The last gear of a hobby servo is also its shaft: users push wheels and horns on to it. Zero height is the lower bearing's underside.

- Lower bearing, 5 x 8 x 2.5 mm, at 0 to 2.5, its inner ring on a fixed post.
- Upper bearing, 6 x 10 x 2.5 mm, at 12.5 to 15.0, its outer ring in the cover; it is fitted from above.
- Driver: 9 teeth, module 0.6, 25 degrees, shift +0.46, from 1.3 to 8.1, centres 11.0 mm, ratio 3:1.
- Above the driver, on its axis, a 15.1 mm wheel turns from 8.1 to 12.2.
- Case walls about 9 mm from the axis.
- Horns: 25-tooth spline, 5.9 mm, at least 3 mm of it above the cover's top at 16.2; 2.6 mm tapping screw.
- 0.5 N m at stall; 17 N sideways at the shaft's end; 40 N down.
- Greased; 200,000 a year.

Wheel, shaft and spline are moulded as one in acetal, so no joint between them can slip. The 27-tooth wheel is 17.5 mm across, close to the walls, and its 6.4 mm face carries 0.5 N m / 8.1 mm = 62 N.

The shaft is thinnest at the spline's 5.4 mm root, where stall torque round the 2.2 mm screw pilot gives about 17 MPa of shear. Lower down it is about 6.6 mm and passes the neighbouring wheel by 0.15 mm, so it cannot be thicker.

The rings that turn are pressed on and the standing ones stay free. The lower outer ring goes into a 7.95 mm pocket and the upper inner one on to a 6.02 mm journal. The 5.9 mm spline lets that bearing pass, and a short ramp leads it on. A horn's push goes from the pocket's shoulder into the lower bearing.

A 3.6 mm core from below and a pocket above the 1.6 mm web take out thick plastic that would sink.

CAD program (FreeCAD, mm):

```python
"""Output gear. Built at its height in the case: the lower bearing's underside, the brief's zero, is at z = 25.5."""

from math import acos, cos, pi, radians, sin, tan
import FreeCAD as App
import Part
from FreeCAD import Vector

DEEP_DRAFT = 0.55
LEAD_IN = 0.3
WHEEL_4 = (0.6, 27, 25, -0.11, 17.5, 14.76)
THINNING = 0.05  # each tooth is thinned by this part of its module
LOWER_BEARING, LOWER_BEARING_Z, LOWER_PRESS = (5, 8, 2.5), 25.5, 0.05  # MR85, pressed in the gear and pushed on the post
UPPER_BEARING, UPPER_BEARING_Z, UPPER_PRESS = (6, 10, 2.5), 38.0, 0.02  # MR106, pressed on the shaft and pushed in the cover
SHOULDER = 0.5
COLLAR_D = 6.5
OUTPUT_Z, OUTPUT_FACE, OUTPUT_RIM_D, OUTPUT_HUB_D = 26.9, 6.4, 11.4, 10.2
WEB_Z, WEB_T, OUTPUT_CORE_D, OUTPUT_CORE_TOP = 28.4, 1.6, 3.6, 36.5
SPLINE_TEETH, SPLINE_D, SPLINE_ROOT_D, SPLINE_Z, SPLINE_TOP = 25, 5.9, 5.4, 41.0, 45.3  # the 25-tooth servo horn standard
HORN_SCREW_D, HORN_SCREW_DEPTH = 2.2, 7.4  # pilot for the horn's 2.6 tapping screw, depth
ORIGIN, AXIS = Vector(0, 0, 0), Vector(0, 0, 1)


def lean(height, angle):
    """How far a wall of that height leans at that angle."""
    return height * tan(radians(angle))


def polar(r, a, z=0.0):
    return Vector(r * cos(a), r * sin(a), z)


def teeth(gear, turn=0.0):
    """An involute spur gear's outline with round roots; a tooth points along x unless it is turned by a part of a pitch."""
    module, count, pressure_angle, shift, tip_d, root_d = gear
    angle, pitch = radians(pressure_angle), 2 * pi / count
    r_base, r_tip, r_root = module * count / 2 * cos(angle), tip_d / 2, root_d / 2
    r_foot = max(r_base, r_root + 0.35 * module)
    involute = lambda a: tan(a) - a
    half = lambda r: (pi / 2 + 2 * shift * tan(angle) - THINNING) / count + involute(angle) - involute(acos(r_base / r))
    flank = [r_foot + (r_tip - r_foot) * t for t in (0, 0.12, 0.35, 0.65, 1)]
    rising, falling = Part.BSplineCurve(), Part.BSplineCurve()
    rising.interpolate([polar(r, -half(r)) for r in flank])
    falling.interpolate([polar(r, half(r)) for r in reversed(flank)])
    tooth = [
        rising.toShape(),
        Part.Arc(polar(r_tip, -half(r_tip)), polar(r_tip, 0), polar(r_tip, half(r_tip))).toShape(),
        falling.toShape(),
        Part.Arc(polar(r_foot, half(r_foot)), polar(r_root, pitch / 2), polar(r_foot, pitch - half(r_foot))).toShape(),
    ]
    return Part.Face(Part.Wire([edge.rotated(ORIGIN, AXIS, 360 * (i + turn) / count) for i in range(count) for edge in tooth]))


def bore(d, depth, lead_in=LEAD_IN, taper=0.0):
    """A hole's room from its mouth at z = 0 upward, with a lead-in chamfer."""
    points = [(0, 0), (d / 2 + lead_in, 0), (d / 2, lead_in), (d / 2 - lean(depth - lead_in, taper), depth), (0, depth), (0, 0)]
    return Part.Face(Part.makePolygon([Vector(x, 0, z) for x, z in points])).revolve(ORIGIN, AXIS, 360)


def round_corner(before, corner, after, radius):
    """Start, middle and end of the arc that rounds a corner."""
    u, v = (before - corner).normalize(), (after - corner).normalize()
    half = u.getAngle(v) / 2
    setback = radius / tan(half)
    middle = corner + (u + v).normalize() * (radius / sin(half) - radius)
    return corner + u * setback, middle, corner + v * setback


spline, journal, collar = SPLINE_D / 2, (UPPER_BEARING[0] + UPPER_PRESS) / 2, COLLAR_D / 2
relief = LOWER_BEARING[1] / 2 - SHOULDER
hub, rim, web_top, wheel_top = OUTPUT_HUB_D / 2, OUTPUT_RIM_D / 2, WEB_Z + WEB_T, OUTPUT_Z + OUTPUT_FACE
step, nose = 2 * pi / SPLINE_TEETH, (SPLINE_D - SPLINE_ROOT_D) / 2 + 0.1

gear = teeth(WHEEL_4).extrude(Vector(0, 0, OUTPUT_FACE)).translated(Vector(0, 0, OUTPUT_Z))
gear = gear.cut(Part.makeCylinder(rim + 0.2, OUTPUT_FACE, Vector(0, 0, OUTPUT_Z)))

# Hub, rim, web and shaft; the upper bearing passes over the spline and up a ramp on to its journal
section = [Vector(x, 0, z) for x, z in (
    (0, OUTPUT_CORE_TOP), (OUTPUT_CORE_D / 2 - 0.1, OUTPUT_CORE_TOP), (OUTPUT_CORE_D / 2, WEB_Z), (relief, WEB_Z), (relief, LOWER_BEARING_Z),
    (hub, LOWER_BEARING_Z), (hub + 0.1, OUTPUT_Z), (rim + 0.4, OUTPUT_Z), (rim + 0.4, wheel_top), (rim, wheel_top), (rim - 0.1, web_top),
    (collar + lean(UPPER_BEARING_Z - web_top, DEEP_DRAFT), web_top), (collar, UPPER_BEARING_Z), (journal, UPPER_BEARING_Z),
    (journal, SPLINE_Z - LEAD_IN), (spline, SPLINE_Z), (spline, SPLINE_TOP - nose), (spline - nose, SPLINE_TOP), (0, SPLINE_TOP))]
edges, last = [], section[-1]
for i, point in enumerate(section):
    if min(abs(point.z - z) for z in (WEB_Z, web_top, OUTPUT_CORE_TOP)) < 0.01 and 0.1 < point.x < rim:
        start, middle, end = round_corner(section[i - 1], point, section[i + 1], 0.35)
        edges += [Part.makeLine(last, start), Part.Arc(start, middle, end).toShape()]
        last = end
    else:
        edges.append(Part.makeLine(last, point))
        last = point
gear = gear.fuse(Part.Face(Part.Wire(edges)).revolve(ORIGIN, AXIS, 360)).removeSplitter()

# The spline's grooves
grooves = []
for i in range(SPLINE_TEETH):
    points = [polar(d / 2, (i + 0.5 + t) * step, SPLINE_Z)
              for d, t in ((SPLINE_ROOT_D, -0.1), (SPLINE_D + 0.2, -0.46), (SPLINE_D + 0.2, 0.46), (SPLINE_ROOT_D, 0.1))]
    grooves.append(Part.Face(Part.makePolygon(points + points[:1])).extrude(Vector(0, 0, SPLINE_TOP - SPLINE_Z)))
gear = gear.cut(grooves)

# Seat of the lower bearing, and the horn screw's pilot
seat = bore(LOWER_BEARING[1] - LOWER_PRESS, LOWER_BEARING[2])
gear = gear.cut(seat.translated(Vector(0, 0, LOWER_BEARING_Z)))
pilot = bore(HORN_SCREW_D, HORN_SCREW_DEPTH, taper=DEEP_DRAFT)
gear = gear.cut(pilot.rotated(ORIGIN, Vector(1, 0, 0), 180).translated(Vector(0, 0, SPLINE_TOP)))

result = gear.removeSplitter()
Part.show(result)
```
